Both radio antennas of a small quadcopter stand on its roof at the tail. One bracket should carry them.

Datum: the roof's top face, midway between two M3 screws at y = ±11; x aft, z up. The screws clamp the bracket to the roof and have 2 mm to spare for it. Between them the roof has a notch 14.4 mm wide, open aft and 3 mm deep.

- Video antenna: 3 g, with its weight about 37 mm above the bracket, leaning 15° aft where it is held. Its stem wears a rubber sleeve 4.7 mm across and 9 mm long. Its cable ends in a plug 3.5 mm across that must pass down through the bracket.
- Control antenna: a crosswise rod at x = 6.9, z = 4.4, with a middle part 4.4 mm across and 26 mm long. Its cable, 1.1 mm thick, leaves at the centre.

In a crash the video antenna pulls sideways with 6 N. Quantity: 50 a year.

Everything turns on the socket of the tall antenna. I make it a leaning tube, 6.2 mm outside and 15.6 mm long, in sintered PA12.

Its throat is 3.8 mm, so the plug drops through. From 4 mm up the bore widens to 4.4 mm, and that step seats the rubber sleeve, which is squeezed by 0.3 mm. At the step 6 N acts on a 33 mm lever: about 200 N·mm over 17.5 mm³ is 11 MPa.

The plate is 2 mm thick, as the screws allow. Under the socket a keel, 13.8 mm wide, doubles it inside the roof's notch, and the socket's root spreads sideways to about 9 mm, because the moment enters the plate there.

The rod lies in two tubes with 4.3 mm bores, slit by 1.4 mm so that they spring round it and let its cable pass. The gap between the tubes leaves the cable's exit free.

The model, in CadQuery:

```python
"""Antenna mount. The origin lies midway between the two M3 screws, on the roof's top face; the x positions below count from a point 28 mm ahead of it."""

import cadquery as cq

M3_CLEAR = 3.3
REAR_X = 28
REAR_Y = 11
MOUNT_T, MOUNT_X0, MOUNT_X1, MOUNT_Y, MOUNT_SCOOP = 2, 24.2, 36, 15, 1.6
SOCKET_X, SOCKET_D, SOCKET_BORE, SOCKET_L, SOCKET_LEAN = 28.9, 6.2, 4.4, 15.6, 15
SOCKET_BLEND_W, SOCKET_BLEND_H = 10, 4
SOCKET_THROAT, SOCKET_STEP = 3.8, 4  # the throat passes the MMCX plug, and the step above it seats the antenna's rubber sleeve
KEEL_L, KEEL_W, KEEL_H = 7, 13.8, 2  # doubles the plate under the socket, within the roof's notch
DIPOLE_X = 34.9
DIPOLE_Z = 4.4
DIPOLE_HUB_D = 4.4
TUBE_D, TUBE_Y0, TUBE_Y1 = 6.6, 7, 15.6
TUBE_SLIT = 1.4  # lets the dipole's coax pass and the stiff tubes spring

x0, x1, tube_x = MOUNT_X0 - REAR_X, MOUNT_X1 - REAR_X, DIPOLE_X - REAR_X
socket = cq.Location((SOCKET_X - REAR_X, 0, MOUNT_T), (0, 1, 0), SOCKET_LEAN)
side = [(tube_x - 1, TUBE_Y0), (x1, TUBE_Y0), (x1, MOUNT_Y), (x0, MOUNT_Y), (x0, REAR_Y - 3), (x0 + MOUNT_SCOOP, 3)]
corners = side + [(x, -y) for x, y in reversed(side)]
plan = (
    cq.Sketch()
    .polygon(corners + corners[:1])
    .vertices(cq.selectors.BoxSelector((x0 - 1, -REAR_Y, -1), (0, REAR_Y, 1)))
    .fillet(6)
    .reset()
    .vertices("<X and (>Y or <Y)")
    .fillet(1.8)
    .reset()
)
foot = MOUNT_T + KEEL_H + 1

plate = cq.Workplane("XY").placeSketch(plan).extrude(MOUNT_T)
keel = (
    cq.Workplane("XY")
    .placeSketch(plan)
    .extrude(-KEEL_H)
    .intersect(cq.Workplane("XY").rect(KEEL_L, KEEL_W).extrude(-KEEL_H))
)

post = (
    cq.Workplane(cq.Plane(socket))
    .workplane(offset=-foot)
    .circle(SOCKET_D / 2)
    .extrude(SOCKET_L + foot)
    .cut(cq.Workplane("XY", origin=(0, 0, -KEEL_H)).rect(20, 20).extrude(-foot))
)

# the socket's root spreads sideways
blend = (
    cq.Workplane(cq.Plane(socket))
    .workplane(offset=-1)
    .ellipse(SOCKET_D / 2 - 0.6, SOCKET_BLEND_W / 2)
    .workplane(offset=SOCKET_BLEND_H + 1)
    .ellipse(SOCKET_D / 2 - 0.6, (SOCKET_D - 0.4) / 2)
    .loft()
)

tube_l = TUBE_Y1 - TUBE_Y0
tube = (
    cq.Workplane("XZ", origin=(0, -TUBE_Y0, 0))
    .moveTo(tube_x, DIPOLE_Z)
    .circle(TUBE_D / 2)
    .extrude(tube_l)
    .union(
        cq.Workplane("XZ", origin=(0, -TUBE_Y0, 0))
        .polyline([(tube_x - 1.8, 0), (tube_x + 2, 0), (tube_x + TUBE_D / 2 - 0.1, DIPOLE_Z), (tube_x - 1.8, DIPOLE_Z)])
        .close()
        .extrude(tube_l)
    )
)

hub = cq.Workplane("XZ").center(tube_x, DIPOLE_Z).circle(DIPOLE_HUB_D / 2 - 0.05).extrude(TUBE_Y1, both=True)
slits = (
    cq.Workplane("XY", origin=(tube_x - TUBE_D, 0, DIPOLE_Z))
    .rarray(1, TUBE_Y0 + TUBE_Y1, 1, 2)
    .box(TUBE_D, tube_l, TUBE_SLIT, centered=(False, True, False))
)

throat, bore = SOCKET_THROAT / 2, SOCKET_BORE / 2
socket_bore = (
    cq.Workplane("XZ")
    .polyline([(0, -foot), (throat + 0.6, -foot), (throat, -MOUNT_T), (throat, SOCKET_STEP), (bore, SOCKET_STEP), (bore, SOCKET_L - 0.5), (bore + 0.2, SOCKET_L), (0, SOCKET_L)])
    .close()
    .revolve(360, (0, 0, 0), (0, 1, 0))
)

screws = cq.Workplane("XY").rarray(1, 2 * REAR_Y, 1, 2).circle(M3_CLEAR / 2).extrude(MOUNT_T)

result = (
    plate.union(keel)
    .union(post)
    .union(blend)
    .union(tube)
    .union(tube.mirror("XZ"))
    .cut(hub)
    .cut(slits)
    .cut(socket_bore.val().moved(socket))
    .cut(screws)
)
```
